This part hangs one shoulder drive of a picking robot from a base ring. 60 a year, dry room.

Datum: shoulder axis, on the face toward the arm; x outward, y up, depth toward the motor.

- Ring: underside at y 225; M8 screws at x -68, -44, -12 and 6 mm dowels at x -86 and 5, all 17.5 deep.
- Reducer: from the motor side; pilot 110, flange 145 x 8, seat 21 deep, eight M5 x 25 on 135, first at 22.5°.
- Tie plate: rests at y 75; M5 screws at x -110, 8 and 27 deep.
- Two stop posts on the arm face: radius 86, at 58.7° and 256.3°; spigot 16 x 3, M8.
- Zeroing pin: 8 mm, at x -82, y 0.
- Cable clips, motor side, M5: (-71, 188), (-84, 135), (-75, 100), (-5, 100).

Drive torque peaks at 180 N m. A runaway arm may hit a stop with about 13 kN, 80 mm off the axis.

Everything bolts to one flat part, so I cut it from 35 mm plate in 6061. That depth puts the M8 screws and dowels at mid-thickness.

A 200 mm boss surrounds the reducer. A 160 mm recess, 14 mm deep, sinks the flange and leaves 21 mm of metal, enough for the 17 mm of thread that the M5 screws reach. The stops' M8 holes lie just outside that recess, so they can be deep.

The neck is 112 mm wide. A blow on a stop gives 13 kN x 0.08 m = 1.04 kN m, and 1.04e6 / (35 x 112² / 6) = 14 MPa in bending. The stops' spigots sit in shallow seats that take side load off the screws; these seats are to be inspected after a blow. A small ledge on the inner edge carries the tie plate.

Both faces are routed. The reducer's pilot and seat are bored on a lathe, and that bore then places the drilling jig. Anodising finishes it.

The model, in FreeCAD:

```python
"""Drive bracket. z = 0 is the face toward the arm."""

import math
import FreeCAD as App
import Part
from FreeCAD import Vector

SHOULDER_R = 205
ARM_UP, ARM_DOWN = 40, -85
BRACKET_T, BRACKET_SIDE, BRACKET_H, BOSS_D, BRACKET_BLEND, BRACKET_ROUND = 35, 50, 225, 200, 20, 4
BRACKET_IN, BRACKET_OUT = -97, 15  # edges of the neck, from the shoulder axis
LEDGE_X, LEDGE_Y, LEDGE_H, LEDGE_R = -118, 75, 12, 6.5
RECESS_D, RECESS_H = 160, 14
BRACKET_SCREWS, BRACKET_DOWELS = (-68, -44, -12), (-86, 5)
DOWEL_D = 6
DOWEL_FIT = 0.02
TIE_SCREW_R = 95
TIE_SCREWS = (58, 77)
STOP_R = 86
STOP_D = 28
STOP_SPIGOT = 16
STOP_SEAT = 3.5
STEM_R = 82
SLEEVE_D = 70
OVERRUN = 2.5  # degrees, from the end of the arm's range until the rubber sleeve on its hub touches a post
STOP_PAST = OVERRUN + math.degrees(math.acos((STOP_R**2 + STEM_R**2 - (STOP_D + SLEEVE_D) ** 2 / 4) / (2 * STOP_R * STEM_R)))
STOP_ANGLES = (180 + ARM_UP + STOP_PAST, 180 + ARM_DOWN - STOP_PAST)
ZERO_AT, ZERO_D, ZERO_DEPTH = (-STEM_R, 0), 8, 12  # a gauge pin through the arm's hub into the bracket holds the arm level while its encoder is zeroed
REDUCER_D = 110
REDUCER_PCD = 135
HOSE_D = 4
LEAD_D = 3
POWER_D = 10
SIGNAL_D = 8
POWER_CLIP, SIGNAL_CLIP = (POWER_D, (-75, 176), 70), (SIGNAL_D, (-80, 147), 250)
LOOP_CLIPS = [(HOSE_D + LEAD_D, (x, 112), 270) for x in (-75, -5)]
CLIP_REACH = {10: 13, 8: 12.5, 7: 12}
PITCH = {3: 0.5, 4: 0.7, 5: 0.8, 6: 1, 8: 1.25, 10: 1.5, 12: 1.75, 16: 2}
EDGE, FIT = 0.5, 0.03  # lead-in chamfers; play of a pilot
UP, DOWN, BACK = Vector(0, 0, 1), Vector(0, 0, -1), Vector(0, -1, 0)


def polar(r, angle):
    return r * math.cos(math.radians(angle)), r * math.sin(math.radians(angle))


def circle_of(d, count, start=0):
    return [polar(d / 2, start + 360 * k / count) for k in range(count)]


def tangent(point, r, side):
    """Where a line from the point touches a circle about the origin."""
    return polar(r, math.degrees(math.atan2(point[1], point[0]) + side * math.acos(r / math.hypot(*point))))


def rims(part, d, z):
    """The round edges of that diameter at that height."""
    return [e for e in part.Edges if isinstance(e.Curve, Part.Circle) and abs(2 * e.Curve.Radius - d) < 1e-4 and abs(e.Curve.Center.z - z) < 1e-4]


def drilled(d, depth, mouths, into, tip=0.18):
    """Blind holes with the drill's point, as solids to subtract; each goes from its mouth in the direction into."""
    holes = []
    for m in mouths:
        hole = Part.makeCylinder(d / 2, depth, m, into)
        point = Part.makeCone(d / 2, 0, tip * d, m + into * depth, into)
        holes.append(hole.fuse(point))
    return holes


def tapped(d, depth, mouths, into):
    """Blind threads of that depth, with three pitches of core hole beyond them."""
    cores = drilled(core(d), depth + 3 * PITCH[d], mouths, into)
    return [Part.makeCylinder(d / 2, depth, m, into).fuse(c) for m, c in zip(mouths, cores)]


def core(d):
    return round(d - PITCH[d] + 0.01, 1)


REDUCER_SCREWS = circle_of(REDUCER_PCD, 8, 22.5)


def bracket_outline():
    nose = (LEDGE_X, LEDGE_Y - LEDGE_H)
    boss_r = BOSS_D / 2
    touch = Vector(*tangent(nose, boss_r, 1), 0)

    # blend between the neck and the boss
    blend_x = BRACKET_OUT + BRACKET_BLEND
    blend_y = math.sqrt((boss_r + BRACKET_BLEND) ** 2 - blend_x**2)
    blend_angle = math.degrees(math.atan2(blend_y, blend_x))
    blend_start = Vector(*polar(boss_r, blend_angle), 0)
    blend_mid = Vector(blend_x, blend_y, 0) + Vector(*polar(BRACKET_BLEND, 180 + blend_angle / 2), 0)
    blend_end = Vector(BRACKET_OUT, blend_y, 0)

    # round in the corner of the ledge
    ledge_start = Vector(BRACKET_IN, LEDGE_Y + LEDGE_R, 0)
    ledge_mid = Vector(BRACKET_IN - LEDGE_R, LEDGE_Y + LEDGE_R, 0) + Vector(*polar(LEDGE_R, -45), 0)
    ledge_end = Vector(BRACKET_IN - LEDGE_R, LEDGE_Y, 0)

    neck = Part.makePolygon([blend_end, Vector(BRACKET_OUT, BRACKET_H, 0), Vector(BRACKET_IN, BRACKET_H, 0), ledge_start])
    ledge = Part.makePolygon([ledge_end, Vector(LEDGE_X, LEDGE_Y, 0), Vector(*nose, 0), touch])
    edges = neck.Edges
    edges.append(Part.Arc(ledge_start, ledge_mid, ledge_end).toShape())
    edges += ledge.Edges
    edges.append(Part.Arc(touch, Vector(*polar(boss_r, -45), 0), blend_start).toShape())
    edges.append(Part.Arc(blend_start, blend_mid, blend_end).toShape())
    return Part.Face(Part.Wire(edges))


def clip_screw(clip):
    """The place of a clip's screw on the motor side of the bracket."""
    d, (x, y), angle = clip
    dx, dy = polar(CLIP_REACH[d], angle)
    return Vector(x + dx, y + dy, -BRACKET_T)


CLIP_SEATS = [clip_screw(clip) for clip in (POWER_CLIP, SIGNAL_CLIP, *LOOP_CLIPS)]
BRACKET_TOP_SCREWS = [Vector(x, BRACKET_H, -BRACKET_T / 2) for x in BRACKET_SCREWS]
BRACKET_TOP_DOWELS = [Vector(x, BRACKET_H, -BRACKET_T / 2) for x in BRACKET_DOWELS]
BRACKET_LEDGE_SCREWS = [Vector(TIE_SCREW_R - SHOULDER_R, LEDGE_Y, BRACKET_SIDE - v) for v in TIE_SCREWS]
STOPS = [polar(STOP_R, a) for a in STOP_ANGLES]
BRACKET_THREAD, LEDGE_THREAD, STOP_THREAD, CLIP_THREAD, DOWEL_DEPTH = 22, 17, 16, 16, 12

bracket = bracket_outline().extrude(Vector(0, 0, -BRACKET_T))
bracket = bracket.makeFillet(BRACKET_ROUND, [e for e in bracket.Edges if e.BoundBox.ZLength < 1 and e.CenterOfMass.y < BRACKET_H - 1])

bottom = Vector(0, 0, -BRACKET_T)
bracket = bracket.cut(Part.makeCylinder(RECESS_D / 2, RECESS_H, bottom))
bracket = bracket.cut(Part.makeCylinder((REDUCER_D + FIT) / 2, BRACKET_T, bottom))
bracket = bracket.makeChamfer(2 * EDGE, rims(bracket, REDUCER_D + FIT, RECESS_H - BRACKET_T) + rims(bracket, RECESS_D, -BRACKET_T))

holes = [Part.makeCylinder(5 / 2, BRACKET_T, Vector(*p, -BRACKET_T)) for p in REDUCER_SCREWS]
holes += tapped(8, BRACKET_THREAD, BRACKET_TOP_SCREWS, BACK)
holes += drilled(DOWEL_D - DOWEL_FIT, DOWEL_DEPTH + EDGE, BRACKET_TOP_DOWELS, BACK)
holes += tapped(5, LEDGE_THREAD, BRACKET_LEDGE_SCREWS, BACK)
holes += [Part.makeCylinder(STOP_SPIGOT / 2, STOP_SEAT, Vector(*p, 0), DOWN) for p in STOPS]
holes += tapped(8, STOP_THREAD, [Vector(*p, -STOP_SEAT) for p in STOPS], DOWN)
holes += drilled(ZERO_D, ZERO_DEPTH, [Vector(*ZERO_AT, 0)], DOWN)
holes += tapped(5, CLIP_THREAD, CLIP_SEATS, UP)
for hole in holes:
    bracket = bracket.cut(hole)

result = bracket.removeSplitter()
Part.show(result)
```
